A folding camera mast stands on this base, which is fixed to the 3 mm lid of an outdoor robot, 220 of them a year. The hinge axis lies 10 mm above the lid; from it, the lid has 4.5 mm holes for M4 x 8 screws from beneath at 13 and 47 mm rearward, 17 mm either side, and a 6 mm locking post with a head 7.5 mm across and 1.5 thick stands 58 mm rearward on the middle line. The mast's foot has a 25.6 mm wide knuckle on a 5 mm pin, sweeps 5.6 mm round the axis as it folds forward, and when upright rests flat 5 mm below the axis, with a hollow 6 mm across and 1 mm deep over each M4 screw; jolts put 9 N m on the joint either way. Two of the lid's own countersunk screws, with heads 9 mm across, must stay free: one 26 mm rearward of the axis and 31 mm left of the middle line, the other 64 mm rearward and 15 mm right.

The foot's rest height leaves 5 mm between lid and foot, so the base is a 5 mm plate with two hinge lugs. I mill it from one block of 6061, because a bolted-on hinge would add play at the foot of a tall mast.

The lugs stand 26 mm apart, 11 mm wide each, and are rounded to 5 mm round the pin. Their holes are reamed in line to 4.98 mm, so the pin is held by its press fit and turns only in the foot. The gap between them goes right through the plate, because the knuckle dips 0.6 mm below the plate's top as it folds.

Four M4 threads run through the full 5 mm, and the screws' tips end flush with the top; one that stands 0.3 mm proud still clears the foot, in its hollow. The post pulls with 9 / 0.058 = 155 N. Its head sits in an 8.5 x 1.6 mm recess underneath, so the pull does not rest on the press fit. A narrow tongue carries the post, and the rest of the plate is shorter, which leaves the lid's rear screw free.

The model, in build123d:

```python
"""Mast base, in the robot's coordinates: x rearward, y to the right, z up. The middle of the hinge axis is at (113, -106, 190), and the lid's top at z = 180."""

from math import acos, sin, tan
from build123d import *

HULL_TOP = 176
LID_T = 3
GASKET_T = 1
UNDER = HULL_TOP + GASKET_T
DECK = UNDER + LID_T
MAST_Y = -106
HINGE_X = 113
HINGE_Z = 190
LOCK_X = 171
BASE_TOP = 185
HINGE_HOLE = 4.98
BASE_SCREWS = [(x, MAST_Y + y) for x in (126, 160) for y in (-17, 17)]
Y = Vector(0, 1, 0)
Z = Vector(0, 0, 1)
CUT = Mode.SUBTRACT


def at(x, y, z, way=Z):
    """A place whose z points out of the work, as a screw's does."""
    return Plane((x, y, z), z_dir=way).location


def on(points, z, way=Z):
    return [at(x, y, z, way) for x, y in points]


def rounded(*corners):
    """A face through (x, y) or (x, y, radius) corners."""
    spots, edges, arcs = [Vector(c[0], c[1]) for c in corners], [], []
    for k, corner in enumerate(corners):
        p = spots[k]
        a, b = (spots[k - 1] - p).normalized(), (spots[(k + 1) % len(spots)] - p).normalized()
        half, r = acos(a.dot(b)) / 2, corner[2] if len(corner) > 2 else 0
        arcs.append((p + a * (r / tan(half)), p + (a + b).normalized() * (r / sin(half) - r), p + b * (r / tan(half))) if r else (p, p, p))
    for k, (a, m, b) in enumerate(arcs):
        if (a - arcs[k - 1][2]).length > 1e-6:
            edges.append(Edge.make_line(arcs[k - 1][2], a))
        if (a - b).length > 1e-6:
            edges.append(Edge.make_three_point_arc(a, m, b))
    face = Face(Wire(edges))
    return face if face.normal_at().Z > 0 else -face


def spun(*points):
    """A solid of revolution about z through (diameter, z) points."""
    return Solid.revolve(Face(Wire.make_polygon([(d / 2, 0, z) for d, z in points])), 360, Axis.Z)


def sink(places, *profile):
    with Locations(*places):
        add(spun((0, 0), *profile), mode=CUT)


def drilled(places, d, depth, point=False):
    sink(places, (d, 0), (d, -depth), (0, -depth - 0.3 * d * point))


def slab(shape, z0, z1, plane=Plane.XY, mode=Mode.ADD):
    """Extrudes a sketch or face between two heights of a plane."""
    extrude(plane.offset(z0) * shape, z1 - z0, dir=plane.z_dir, mode=mode)


def block(x0, x1, y0, y1, z0, z1, r=0, mode=Mode.ADD):
    slab(rounded((x0, y0, r), (x1, y0, r), (x1, y1, r), (x0, y1, r)), z0, z1, mode=mode)


POST_HEAD = 1.6

front, y0, y1 = HINGE_X - 5, MAST_Y - 24, MAST_Y + 24
with BuildPart() as p:
    slab(Pos(0, MAST_Y) * rounded((front, -24), (167, -24, 2), (167, -8, 3.2), (179, -8, 3), (179, 8, 3), (167, 8, 3.2), (167, 24, 2), (front, 24)), DECK, BASE_TOP)
    slab(rounded((front, BASE_TOP), (HINGE_X + 5, BASE_TOP), (HINGE_X + 5, HINGE_Z + 5, 5), (front, HINGE_Z + 5, 5)), -y1, -y0, Plane.XZ)
    block(front - 5, HINGE_X + 9, MAST_Y - 13, MAST_Y + 13, DECK, HINGE_Z + 6, 3.2, CUT)
    drilled([at(HINGE_X, y0, HINGE_Z, -Y)], HINGE_HOLE, y1 - y0)
    drilled(on(BASE_SCREWS, BASE_TOP), 4, BASE_TOP - DECK)
    drilled([at(LOCK_X, MAST_Y, BASE_TOP)], 6, BASE_TOP - DECK)
    drilled([at(LOCK_X, MAST_Y, DECK, -Z)], 8.5, POST_HEAD)

result = p.part
```
